- A crossbar that is driven 10 mm down two posts and presses a hot platen on tubes through springs.
- Datum: the bar's centre.
- Posts: at x = ±28, in bronze bushes 6 × 10 × 10.
- Drive: cam plates with inner faces at x = ±60.6 act on 5 mm steel pins, 16 long, which stand out to x = ±64.
- Platen: hangs on 5 mm shoulder screws at x = ±38.5 in flanged plastic bushes, 7 outside, with springs below. At 105 °C it grows 0.15 between the screws and must not bind.
- Sensor on the front face: 2 mm peg at x = 0, M3 screw at x = -9, both at mid-height. A pin on the platen trips it 16 in front of the centre line.
- Load: 27.5 N up at each spring, 49 N in a fault.
- 1,500 a year, indoors.

The bar is a beam with holes, so flat stock sawn to length does the job: 120 × 15 × 10 in 6061. The 120 leaves 0.6 to each cam plate. The 10 matches the bushes' length, and the 15 leaves 2.5 of metal either side of them.

Bending is small. 27.5 N on a 24 mm lever gives 660 N mm; at the bronze bush, where 5 of the width remains, that is 8 MPa, or 14 in the fault case.

The bush bores are 0.02 under size for a press fit. The left platen bush is pressed in as well. The right one sits in a slot, 7.5 long and 7.1 wide, so it follows the hot platen along the bar but not across it. The pins go 12 deep into the ends and leave 4 for the cams. All four bush seats are cut in one set-up, because their spacing decides whether the bar runs freely.

The part in CadQuery (millimetres):

```python
"""Pressure bar."""

import cadquery as cq

SIDES = (-1, 1)
FORK_SCREW = 9
STUD_X = 38.5
POST_X = 28
BUSH_D = 10
SLEEVE_D = 7
SLEEVE_SLOT = (SLEEVE_D + 0.5, SLEEVE_D + 0.1)  # the right bush, seated by its spring, slides along the bar as the hot platen grows
BAR = (120, 15, 10)
PIN_D = 5
PIN_IN = 12


def drilled_hole(core, core_depth):
    """A drilled hole from z = 0 upward, with its point."""
    return (
        cq.Workplane("XZ")
        .polyline([(0, 0), (core / 2, 0), (core / 2, core_depth), (0, core_depth + 0.3 * core)])
        .close()
        .revolve(360, (0, 0), (0, 1))
    )


def blind_hole(d, depth, core, core_depth):
    """A tapped or reamed hole from z = 0 upward, with the drilled hole and its point beyond it."""
    return cq.Workplane("XY").circle(d / 2).extrude(depth).union(drilled_hole(core, core_depth))


SHORT_THREAD = (3, 4.8, 2.5, 5.5)

bar = cq.Workplane("XY").box(*BAR)
for x, d in ((-POST_X, BUSH_D), (POST_X, BUSH_D), (-STUD_X, SLEEVE_D)):
    bar = bar.cut(cq.Workplane("XY").center(x, 0).circle(d / 2 - 0.01).extrude(BAR[2], both=True))
bar = bar.cut(cq.Workplane("XY").center(STUD_X, 0).slot2D(*SLEEVE_SLOT).extrude(BAR[2], both=True))

for x, hole in ((0, drilled_hole(2.2, 2)), (-FORK_SCREW, blind_hole(*SHORT_THREAD))):  # the force sensor's peg and screw
    bar = bar.cut(hole.rotate((0, 0, 0), (1, 0, 0), -90).translate((x, -BAR[1] / 2, 0)))

seat = blind_hole(PIN_D - 0.02, PIN_IN, 4.8, PIN_IN + 0.5)
for s in SIDES:
    bar = bar.cut(seat.rotate((0, 0, 0), (0, 1, 0), -90 * s).translate((s * BAR[0] / 2, 0, 0)))

result = bar
```
